- Job: one of two hand screws that lock a bench vise's swivel. Each pulls a ring up from below, so that the fixed base is pinched.
- Datum: the seat on the vise's foot, a 16 mm spot face.
- Below the seat: a 10.5 mm hole through 17 mm of iron, a 2 mm gap, then the ring, 15 mm thick and tapped M10 x 1.5 right through. The bench lies 36 mm below the seat.
- Above the seat: a 6 mm rod, 80 mm long with 8 mm ends, slides crosswise through the screw and turns it by hand.
- Beside it, the vise's trunk stands 20 mm from the screw's axis.
- Load: 11 N m from the rod, 5.4 kN of pull.
- 8,000 a year.

At 5.4 kN an M10 thread sees about 5,400 / 58 = 93 MPa, which leaves cold-heading steel C10C plenty of room. Wire is extruded to the shank and upset to the head, the thread is rolled, and the head is cross-drilled. Zinc plating follows, with the rod in place.

The shank is 33 mm long. It fills 14 mm of the ring's thread and stops 3 mm above the bench.

The head is a plain 14 mm cylinder, 28 mm high, whose shoulder seats on the spot face. It stays 13 mm clear of the trunk. The cross hole sits 20 mm up, which puts the rod 17 mm above the seat, with room for fingers. It is 6.3 mm wide, and both mouths are countersunk to 9 mm so that the rod's ends can sink in. The short side of the rod then hardly stands out of the head and passes the trunk.

The model, in CadQuery:

```python
"""Lock screw. The head's shoulder is z = 0, the handle lies along x."""

import cadquery as cq

LOCK_HEAD_D = 14
TOMMY_D = 6
TOMMY_HOLE = TOMMY_D + 0.3
LOCK_D = 10
LOCK_L = 33
LOCK_HEAD_L = 28
TOMMY_Z = 20
TOMMY_SINK = 9


def turned(profile):
    """A round piece about z from its half section (r, z)."""
    return cq.Workplane("XZ").polyline(profile).close().revolve(360, (0, 0, 0), (0, 1, 0))


r, head = LOCK_D / 2, LOCK_HEAD_D / 2
screw = turned([(0, -LOCK_L), (r - 1, -LOCK_L), (r, 1 - LOCK_L), (r, 0), (head, 0), (head, LOCK_HEAD_L - 1),
                (head - 1, LOCK_HEAD_L), (0, LOCK_HEAD_L)])
for way in (1, -1):
    side = cq.Plane(origin=(way * head, 0, TOMMY_Z), xDir=(0, 1, 0), normal=(way, 0, 0))
    screw = (
        screw.copyWorkplane(cq.Workplane(side))
        .pushPoints([(0, 0)])
        .cskHole(TOMMY_HOLE, TOMMY_SINK, 90)
    )

result = screw
```
